A delivery robot charges by driving its nose against a dock. This part is the contact that the dock's sprung pin touches, at 29.2 V and 10 A, many times a day.

Datum: the outer face of the nose cover. The pad sits in a round-ended opening of 32.3 × 14.3 mm, long side level. The cover is 3 mm thick. Behind it an insulating block has a pocket of the same outline, whose floor is 13 mm behind the datum and 6 mm thick. That floor has a 9.5 mm hole in the middle and two 3.4 mm holes, 19 mm apart, for M3 screws with nuts behind. The lead ends in an M4 ring terminal behind the block. The pad must stand slightly proud of the cover. Indoors, wiped with disinfectant. 600 a year.

The pad has to carry 10 A from its face to a terminal behind plastic, without relying on the plastic for contact pressure. It is therefore one piece of brass C360, which conducts well and mills easily, with a post on its back.

The body is 32 × 14 mm, 0.15 mm clear all round, and 14 mm thick, so its face stands 1 mm proud. The 9 mm post is 8 mm long: it passes the 6 mm floor and ends 2 mm behind it. The ring terminal is screwed to its end, metal on metal, so creeping plastic cannot loosen the joint. The M4 thread is 11 mm deep and stops well short of the face.

Two M3 countersinks, 19 mm apart, keep the screw heads below the pin's path. A 0.8 mm chamfer lets the pin slide on without catching.

The model, in build123d:

```python
"""Charging pad. z = 0 is the back of its body, on the pocket's floor, 13 mm behind the datum; z points out through the cover, and y up."""

from build123d import *

UP = (Align.CENTER, Align.CENTER, Align.MIN)
DOWN = (Align.CENTER, Align.CENTER, Align.MAX)
CUT = Mode.SUBTRACT
RIGHT = (1, 0, 0)
BACK = (0, 1, 0)
ABOVE = (0, 0, 1)
BELOW = (0, 0, -1)
SIDES = (1, -1)
FAR = 2000
PITCH = {3: 0.5, 4: 0.7, 5: 0.8, 6: 1, 8: 1.25}
CLEAR = {3: 3.4, 4: 4.5, 5: 5.5, 6: 6.6, 8: 9}
SUNK_D = {3: 6.9, 4: 9.2}  # countersinks, ISO 10642
PAD = (32, 14)
PAD_SCREWS = 19
PAD_T = 14
PAD_EDGE = 0.8
PAD_POST = (9, 8)
PAD_TAP = 11


def at(point, z=ABOVE, x=None):
    """A place with its z axis along z."""
    return Location(Plane(point, x_dir=x or (BACK if abs(z[0]) > 0.9 else RIGHT), z_dir=z))


def bores(places, d, depth=FAR, point=False):
    """Holes that go depth down from each place; point adds the drill's cone."""
    with Locations(*places):
        Cylinder(d / 2, depth, align=DOWN, mode=CUT)
        if point:
            with Locations(Location((0, 0, -depth), (180, 0, 0))):
                Cone(d / 2, 0, 0.3 * d, align=UP, mode=CUT)


def drilled_depth(d, depth):
    return depth + 3 * PITCH[d]


def tapped(places, d, depth):
    """Blind threads, each with its core hole running on."""
    bores(places, d, depth)
    bores(places, round(d - PITCH[d] + 0.01, 1), drilled_depth(d, depth), point=True)


def countersinks(places, d):
    with Locations(*places):
        Cone(0, SUNK_D[d] / 2, SUNK_D[d] / 2, align=DOWN, mode=CUT)
    bores(places, CLEAR[d])


with BuildPart() as pad:
    with BuildSketch():
        SlotOverall(*PAD)
    extrude(amount=PAD_T)
    chamfer(pad.faces().sort_by(Axis.Z)[-1].edges(), PAD_EDGE)
    Cylinder(PAD_POST[0] / 2, PAD_POST[1], align=DOWN)
    tapped([at((0, 0, -PAD_POST[1]), BELOW)], 4, PAD_TAP)
    countersinks([(s * PAD_SCREWS / 2, 0, PAD_T) for s in SIDES], 3)

result = pad.part
```
